Above a mist collector's blower, the air goes from a rectangular neck into a round duct. Four sheet quarters form this passage, and this one fills two diagonally opposite places. Take the neck's centre, at the top of its seat, as datum. The seat's outer edges lie at 280.5 and 158 mm. At 272 above it, the sheet must meet the lower edge of a band of 486 bore. Quarters meet on the two centre planes and are welded there, and to seat and band. Air passes at 2.6 m³/s; the pressure may reach 5 kPa with the duct shut. The outside stands in an oily hall. That makes 160 a year.

No die is needed, since flat sheet can take this shape in steps: the laser cuts the outline, and ten light bends, 9 degrees apart in plan, fan up from the rounded corner at the foot. Each has an inside radius of 10 mm.

The foot follows the seat's edge at 280.5 x 158 mm, and the top ends on a radius of about 243 mm, so that it meets the band at its bore. Over the 272 mm rise, the face at 280.5 closes in by about 38 mm and the one at 158 opens by 85.

Splitting on the centre planes gives each piece just one corner to form, and puts the seams in the middle of the flat faces. The material is 1 mm galvanised DX51D.

The model, in CadQuery:

```python
"""Left transition."""

from math import cos, radians, sin
import cadquery as cq

TAPE = 2
SCROLL_W = 310
SCROLL_RADII = (377, 432, 494)
SCROLL_FLAT = 6
NECK_RIGHT = 35
NECK_LEFT = NECK_RIGHT + SCROLL_RADII[0] - SCROLL_RADII[1] - SCROLL_FLAT - SCROLL_RADII[2]
NECK_L = NECK_RIGHT - NECK_LEFT
TRANSITION_T = 1
TRANSITION_RISE = 272
OUTLET_D = 486
TRANSITION_BENDS, TRANSITION_R, TRANSITION_CORNER = 40, 10, 21  # its round is rolled in light steps, a quarter at a time


def circle_of(d, count, start=None):
    """Places on a bolt circle; they straddle the axes unless a first angle is given."""
    angles = [radians((180 / count if start is None else start) + k * 360 / count) for k in range(count)]
    return [(d / 2 * cos(a), d / 2 * sin(a)) for a in angles]


def square_to_round(wall):
    """The room in the outlet transition, or with a wall its outer body; a fan of light bends rises from each corner."""
    u, v = (size / 2 + TAPE - TRANSITION_CORNER for size in (NECK_L, SCROLL_W))
    body = cq.Workplane("XY").box(2 * NECK_L, 2 * NECK_L, TRANSITION_RISE, centered=(True, True, False))
    for x, y in circle_of(2, TRANSITION_BENDS, 0):
        foot = u * abs(x) + v * abs(y) + TRANSITION_CORNER
        side = cq.Plane(
            origin=(foot * x, foot * y, 0),
            normal=(x, y, (foot + TRANSITION_T - OUTLET_D / 2) / TRANSITION_RISE),
        )
        body = body.cut(
            cq.Workplane(side).workplane(offset=wall).rect(4 * NECK_L, 4 * NECK_L).extrude(2 * NECK_L)
        )
    return body.edges("not #Z").fillet(TRANSITION_R + wall)


quarter = (
    square_to_round(TRANSITION_T)
    .cut(square_to_round(0))
    .intersect(
        cq.Workplane("XY")
        .box(NECK_L, NECK_L, TRANSITION_RISE, centered=False)
        .translate((-NECK_L, -NECK_L, 0))
    )
)

result = quarter
```
